- Carries a satellite antenna on top of an upright mast on an unmanned helicopter.
- Datum: the antenna's flat underside, on the mast's axis.
- Antenna: 35 g, 41 mm across, three M2.5 threads 6 mm deep on a 31 mm circle; it may be turned to any angle. Its cable leaves at the centre and runs down inside the mast.
- Mast: tube 20 mm outside, its top 22 mm below the datum.
- The antenna must be replaceable, and the cup must come off the mast.
- Keep metal near the antenna to a minimum.
- Rain, sun, rotor wash, vibration.
- 60 a year.

With only 35 g to carry, access and radio matter more than strength. PA12 keeps metal away from the antenna, and powder printing suits 60 a year.

The top is a 41 mm disc that matches the antenna's base. It tapers to a 24 mm neck, which takes 28 mm of mast. A 10 mm hole in the middle passes the cable.

The antenna's threads open downward, so the screws must come from below, past the neck. Three 6 mm pockets run straight up beside it and leave a 4 mm floor under the antenna. An M2.5 × 8 screw then has 4 mm of thread in the antenna, and a straight key reaches every head. The three screws are turned so that none lies over the clamp's ears.

One M3 screw closes the slit neck on the mast, 36 mm below the antenna. A cross cut at the top of the slit lets the cheeks move without bending the disc.

The model, in FreeCAD:

```python
"""Antenna cup."""

import math
import FreeCAD as App
import Part
from FreeCAD import Vector


def ring_of(radius, count, start=0):
    return [(radius * math.cos(a), radius * math.sin(a)) for a in (math.radians(start + 360 * k / count) for k in range(count))]


CLEAR = {2: 2.2, 2.5: 2.7, 3: 3.2, 4: 4.3, 5: 5.3, 6: 6.4}
LEAD_IN = 0.3
SIDES = (1, -1)  # left, right
PINCH_OUT, PINCH_W, SLIT = 5, 11, 1.2  # pinch bolts: from the tube's skin, across the ears
RIB, RIB_W, BEAD_W = 1.2, 9, 2.5  # raised bands round a socket: at its pinch bolt, and at its mouth
MAST_D = 20
MAST_TOP = 470
CUP_L, CUP_PINCH = 50, 36  # down from the antenna
ANTENNA_Z = 492
ANTENNA_D = 41
ANTENNA_SCREWS = ring_of(15.5, 3, -75)


def rod(r, z0, z1, x=0, y=0):
    """An upright cylinder from z0 up to z1."""
    return Part.makeCylinder(r, z1 - z0, Vector(x, y, z0))


def seat(d, z, depth):
    """A bearing seat or bore with its lead-in, going up from z."""
    lead_in = Part.makeCone(d / 2 + LEAD_IN, d / 2, LEAD_IN, Vector(0, 0, z))
    return lead_in.fuse(rod(d / 2, z + LEAD_IN, z + depth))


depth = ANTENNA_Z - MAST_TOP
neck_r = MAST_D / 2 + 2

cup = rod(ANTENNA_D / 2, -5, 0).multiFuse([
    Part.makeCone(neck_r, ANTENNA_D / 2, 23, Vector(0, 0, -28)),
    rod(neck_r, -CUP_L, -28),
])

# Raised bands round the socket
cup = cup.multiFuse([
    rod(neck_r + RIB, -CUP_PINCH - RIB_W / 2 + 0.5, -CUP_PINCH + RIB_W / 2 - 0.5),
    rod(neck_r + RIB / 2, -CUP_L, -CUP_L + BEAD_W),
])

# Ears on the +y side of the socket
out = MAST_D / 2 + PINCH_OUT
ear_y = MAST_D / 2 + 1
ears = Part.makeBox(PINCH_W, out + 4.5 - ear_y, 9, Vector(-PINCH_W / 2, ear_y, -CUP_PINCH - 4.5))
corners = [e for e in ears.Edges if e.CenterOfMass.y > out + 4.4 and abs(e.Length - PINCH_W) < 1e-6]
ears = ears.makeFillet(4.4, corners)
cup = cup.fuse(ears).removeSplitter()

# Pinch bolt, with room for its head and nut
cup = cup.cut(Part.makeCylinder(CLEAR[3] / 2 + 0.1, 2 * PINCH_W, Vector(-PINCH_W, out, -CUP_PINCH), Vector(1, 0, 0)))
for way in SIDES:
    cup = cup.cut(Part.makeCylinder(3.4, 1.5 * PINCH_W, Vector(way * PINCH_W / 2, out, -CUP_PINCH), Vector(way, 0, 0)))

# Slit along the socket, and across it at the upper end
start = CUP_PINCH - 7
cup = cup.cut(Part.makeBox(SLIT, MAST_D, CUP_L - start, Vector(-SLIT / 2, 0, -CUP_L)))
cup = cup.cut(Part.makeBox(2 * MAST_D, MAST_D - 2, SLIT, Vector(-MAST_D, 2, -start - SLIT)))

# Mast socket and cable bore
cup = cup.cut(seat(MAST_D + 0.2, -CUP_L, CUP_L - depth))
cup = cup.cut(rod(5, -depth - 1, 1))

# Antenna screws
for x, y in ANTENNA_SCREWS:
    cup = cup.cut(rod((CLEAR[2.5] + 0.2) / 2, -CUP_L - 1, 1, x, y))
    cup = cup.cut(rod(3, -44, -4, x, y))

result = cup.removeSplitter()
Part.show(result)
```
